Needed: 3,000 evaporating flasks a year for a rotary evaporator. The flask turns in a heated bath while solvent boils off under vacuum.

- It holds 1 L and weighs up to 2.5 kg with its contents.
- It fits a standard NS 29/32 cone: 29.2 mm at the mouth, 32 mm long, taper 1:10. Datum: the centre of the mouth.
- A clip hinges 25 mm off the axis and 17 mm outside the mouth, on the drive's side. Its 2 mm bar swings at a radius of 49.4 mm and must pass over a lip and catch behind it.
- A nut face, 31 to 38 mm across, pushes on the mouth to free a stuck joint.
- With the axis 31° below horizontal, the bath's floor lies 146.5 mm below the datum.
- Full vacuum inside, at up to 300 rpm.
- Water or oil outside, up to 180 °C; any laboratory solvent inside.
- The user must see the sample.

Borosilicate glass stands the solvents, the hot bath and the vacuum, and shows the sample. The flask is blown from tube on the glass lathe, and its socket is then ground to the NS 29/32 taper.

The bulb is 128 mm across and runs into the neck by a cone of about 33°, nearly tangent to the sphere, so there is no sharp corner for the vacuum to bend. It holds about 1.1 L. At 31° its lowest point is 124 x sin 31° + 64 = 128 mm below the mouth's centre, which leaves about 19 mm to the bath's floor.

The wall is 1.8 mm in the bulb. The vacuum presses hardest where the cone is widest: 0.1 x 55 / (1.8 x cos 33°) = 3.6 MPa, in compression.

Round the mouth runs a bead 38.6 mm across with a 2 mm radius. The clip's bar just clears it and drops behind. The mouth's face is 2.7 mm wide, so the nut has glass to push on.

The part in CadQuery (millimetres):

```python
"""Flask. Z runs along the axis toward the bulb; the centre of the mouth, the brief's datum, is at Z = 98."""

from math import cos, radians, sin
import cadquery as cq

NS_R, NS_L = 14.6, 32  # NS 29/32, taper 1:10
MOUTH_Z = 98
BULB_Z = 222
BULB_R = 64
GLASS = 1.8


def polar(r, angle, z=0):
    return r * cos(radians(angle)), z + r * sin(radians(angle))


CONE_END, CONE_TIP = MOUTH_Z + NS_L, NS_R - NS_L / 20

# Outside of an NS 29/32 socket with its lip, from the mouth inward, then the bulb
outer = (
    cq.Workplane("XZ")
    .moveTo(0, MOUTH_Z)
    .lineTo(NS_R + 2.7, MOUTH_Z)
    .threePointArc((NS_R + 4.7, MOUTH_Z + 2), (NS_R + 2.7, MOUTH_Z + 4))
    .lineTo(16.8, MOUTH_Z + 4.5)
    .lineTo(16, CONE_END - 1)
    .lineTo(*polar(BULB_R, -31, BULB_Z))
    .threePointArc(polar(BULB_R, 30, BULB_Z), (0, BULB_Z + BULB_R))
    .close()
    .revolve(360, (0, 0), (0, 1))
    .edges(cq.selectors.BoxSelector((-20, -20, CONE_END - 2), (20, 20, CONE_END), boundingbox=True))
    .fillet(6)
)

inner = (
    cq.Workplane("XZ")
    .moveTo(0, MOUTH_Z - 1)
    .lineTo(NS_R + 0.05, MOUTH_Z - 1)
    .lineTo(CONE_TIP, CONE_END)
    .lineTo(15.2, CONE_END + 1.5)
    .lineTo(*polar(BULB_R - GLASS, -31, BULB_Z))
    .threePointArc(polar(BULB_R - GLASS, 30, BULB_Z), (0, BULB_Z + BULB_R - GLASS))
    .close()
    .revolve(360, (0, 0), (0, 1))
)

result = outer.cut(inner)
```
